Connect a gearmotor's shaft to the two toothed discs that drive a robot's track. Distances run outward along the shaft from the gearbox face, in mm.

- Shaft: 4 in diameter, ends at 14.5, with a flat (3.5 across) over its last 10.
- Motor screw heads reach out to 3.65, close to the shaft.
- Inner disc: 2 thick, from 7.5 to 9.5. This part must turn it.
- Outer disc: its inner face is at 37.5. It has a 4.1 centre hole and must be centred and clamped here.
- Three hexagon spacers join the discs on a 10.5 radius, 120° apart, and leave 15 clear in diameter between them.
- The shaft must set the discs' position along the axis without measuring.
- Torque 0.7 N m stalled, in both directions, with 28 N of track pull midway between the discs.
- Students remove it with hex keys.
- 8,000 a year.

It is a round part with a bore at one end and a thread at the other, so I turn it from 6061-T6 bar. It is 12 mm in diameter, which clears the spacers, and 33.5 mm long. It starts 4 mm from the gearbox, 0.35 mm clear of the motor's screw heads.

The 4 mm bore is 10.5 mm deep with a flat floor. The shaft's end stops there, which sets both discs' positions. Two M3 set screws enter 8 mm from the inner end, just outside the inner disc and between the spacers, where a key can reach them. One bears on the shaft's flat, so the torque doesn't depend on friction alone. The inner disc also fits on the flats half a turn round, but then a spacer covers each set screw, so fit it with a spacer opposite each of them.

Two milled flats, 10 mm apart and 5.7 mm long, turn the inner disc. The outer end has an M4 thread 15.5 mm deep. A 16 mm screw through the 2 mm disc engages 14 mm of it, and the screw centres the disc in its 4.1 mm hole.

The model, in build123d:

```python
"""Hub. Its inner end lies on z = 0, 4 mm out from the gearbox face, and z points outward along the shaft."""

from build123d import *

SHEET = 2
M4_CORE = 3.3
LEAD_IN = 0.3
UP = (Align.CENTER, Align.CENTER, Align.MIN)
FLIP = Rot(180, 0, 0)
DECK_W = 190
SPROCKET_GAP = 28
HUB_D, HUB_AF, HUB_NOSE, HUB_THREAD = 12, 10, 3.5, 15.5
SET_SCREW_ANGLES = (180, 60)  # between the spacers, the first on the shaft's flat
TAP_RUNOUT = 1.2
PLATE_OUT = DECK_W / 2
PLATE_IN = PLATE_OUT - SHEET
TRACK_IN = PLATE_OUT + 5
TOOTH_INSET = 0.5
SPROCKET_IN = TRACK_IN + TOOTH_INSET
SPROCKET_OUT = SPROCKET_IN + SHEET + SPROCKET_GAP
HUB_IN = SPROCKET_IN - HUB_NOSE
HUB_L = SPROCKET_OUT - HUB_IN
HUB_FLAT_L = HUB_NOSE + SHEET + 0.2
SET_SCREW_Z = HUB_FLAT_L + 2.3
SHAFT_D = 4
SHAFT_L = 14.5
HUB_BORE_L = PLATE_IN + SHAFT_L - HUB_IN  # the shaft's end stops on the floor of the hub's bore

with BuildPart() as hub:
    Cylinder(HUB_D / 2, HUB_L, align=UP)
    chamfer(hub.edges().filter_by(GeomType.CIRCLE), LEAD_IN)
    with Locations((HUB_AF / 2 + HUB_D / 2, 0), (-HUB_AF / 2 - HUB_D / 2, 0)):
        Box(HUB_D, HUB_D, HUB_FLAT_L, align=UP, mode=Mode.SUBTRACT)
    with Locations(FLIP):  # bored H7 for the motor's 4 mm shaft, with a flat floor
        CounterSinkHole(SHAFT_D / 2, SHAFT_D / 2 + LEAD_IN, HUB_BORE_L, 90)
    with Locations((0, 0, HUB_L)):
        CounterSinkHole(4 / 2, 4 / 2 + LEAD_IN, HUB_THREAD, 90)
        Hole(M4_CORE / 2, HUB_THREAD + TAP_RUNOUT)
    with Locations([Pos(0, 0, SET_SCREW_Z) * Rot(0, 0, a) * Pos(HUB_D / 2, 0) * Rot(0, 90, 0) for a in SET_SCREW_ANGLES]):
        Hole(3 / 2, HUB_D / 2)

result = hub.part
```
